- Stiffens the top of a mower's deck where the engine stands.
- Datum: the crankshaft's axis and the deck's upper face.
- Engine: a 230 mm round base with three M8 threads, 16 mm deep, on a 203 mm circle.
- Deck: 3 mm steel sheet with a 150 mm opening and the same three holes. The engine's bolts come up from below, M8 x 25 with 2 mm spring washers.
- The engine's shaft hangs through the opening.
- Loads: 15.5 kg of engine, 14 N m of blade torque, and vibration at 50 Hz.
- Hot, oily, and covered in clippings.
- One per mower, 600 a year.

A 3 mm sheet alone would flex under a shaking engine and might crack at the bolts. A 6 mm ring is eight times as stiff as that sheet, and welded to it, it spreads the bolts' load over the whole circle.

The thickness also suits the bolts. Ring, deck and spring washer take 6 + 3 + 2 mm of the 25, so 14 mm goes into the engine's 16 mm threads. A 3 mm ring would let the bolts touch bottom.

The outside is 236 mm, 3 mm beyond the engine's base all round, so the base is fully supported. The bore matches the deck's 150 mm opening. That leaves 22 mm of steel inside each bolt hole and 12 mm outside. The holes are 9 mm.

It is a flat ring, laser-cut from S235, which welds well to the deck and is coated with it.

The model, in CadQuery:

```python
"""Engine seat."""

import cadquery as cq

CLEAR = {3: 3.4, 4: 4.5, 5: 5.5, 6: 6.6, 8: 9, 10: 11, 12: 12.5}
SEAT_D, SEAT_T, SEAT_BORE, ENGINE_PCD = 236, 6, 150, 203  # standard three-bolt engine flange

result = (
    cq.Workplane("XY")
    .circle(SEAT_D / 2)
    .circle(SEAT_BORE / 2)
    .extrude(SEAT_T)
    .faces(">Z")
    .workplane(origin=(0, 0, SEAT_T))
    .polarArray(ENGINE_PCD / 2, 0, 360, 3)
    .hole(CLEAR[8])
)
```
